A 28 mm torch cable slides and twists through the middle of a robot's roll gear. Around it turn a hollow shaft of 56 mm bore, at 2,500 rpm, and greased parts that must stay closed off. Design the fixed lining that protects the cable from both.

It is held on the rear cover, whose outer face is zero. The cover has a 54 mm bore, a boss 80 mm across and four M4 threads on a 66 mm circle. The fast shaft, with its pulley, lies between 16 and 77 mm in from there. Further in, the slow roll shaft has a 54.4 mm bore with an O-ring for a 54 mm tube, between 97 and 100 mm. That bore ends in a shoulder at 102 mm, beyond which the shaft is 50 mm in bore. The roll shaft turns ±190°.

The cable should meet no step on its way. Make 300 a year.

The cable rubs inside and an O-ring rubs outside, so a single tube of acetal, turned from bar, serves both without a separate liner.

Its bore is 50 mm, the same as the roll shaft beyond it, so the cable passes no step. The outside is 53.9 mm. That slips through the cover and suits the O-ring, and it stays about 1 mm clear of the fast shaft all round. The wall is just under 2 mm, enough for a tube that carries only the cable.

It reaches 101.5 mm in, past the O-ring, and stops 0.5 mm short of the shoulder so that it never rubs there. The leading edge is chamfered by 0.8 mm to enter the O-ring without cutting it.

A flange 76 mm across and 6 mm thick takes the four M4 screws. The bore's rear edge has a 2 mm chamfer, because the cable enters there.

CAD program (CadQuery, mm):

```python
"""J4 guard tube."""

import cadquery as cq

CLEARANCE = 4.5  # ISO 273, medium, M4
REDUCER_J4_FRONT = 14
CASE_REAR = -64
J4_SEAT_X = -138
ROLL_BORE = 50
GUARD_D, GUARD_FLANGE = 54, 76

J4_FACE = J4_SEAT_X - REDUCER_J4_FRONT
END_RING_T = 6
END_RING_SPIGOT = 3

ROLL_TAIL = END_RING_T + END_RING_SPIGOT
GUARD_END = ROLL_TAIL + 5
GUARD_LENGTH = CASE_REAR - J4_FACE + GUARD_END - 0.5

bore_r = ROLL_BORE / 2
tube_r = GUARD_D / 2 - 0.05
flange_r = GUARD_FLANGE / 2

# Half section, (radius, level), with its chamfers
J4_GUARD = [
    (bore_r, -GUARD_LENGTH + 0.3),
    (bore_r + 0.3, -GUARD_LENGTH),
    (tube_r - 0.8, -GUARD_LENGTH),
    (tube_r, -GUARD_LENGTH + 0.8),
    (tube_r, 0),
    (flange_r, 0),
    (flange_r, 6 - 1),
    (flange_r - 1, 6),
    (bore_r + 2, 6),
    (bore_r, 6 - 2),
]

tube = cq.Workplane("XZ").polyline(J4_GUARD).close().revolve(360, (0, 0), (0, 1))

# Screws
tube = tube.faces(">Z").workplane(origin=(0, 0, 6)).polarArray(66 / 2, 45, 360, 4).hole(CLEARANCE)

result = tube
```
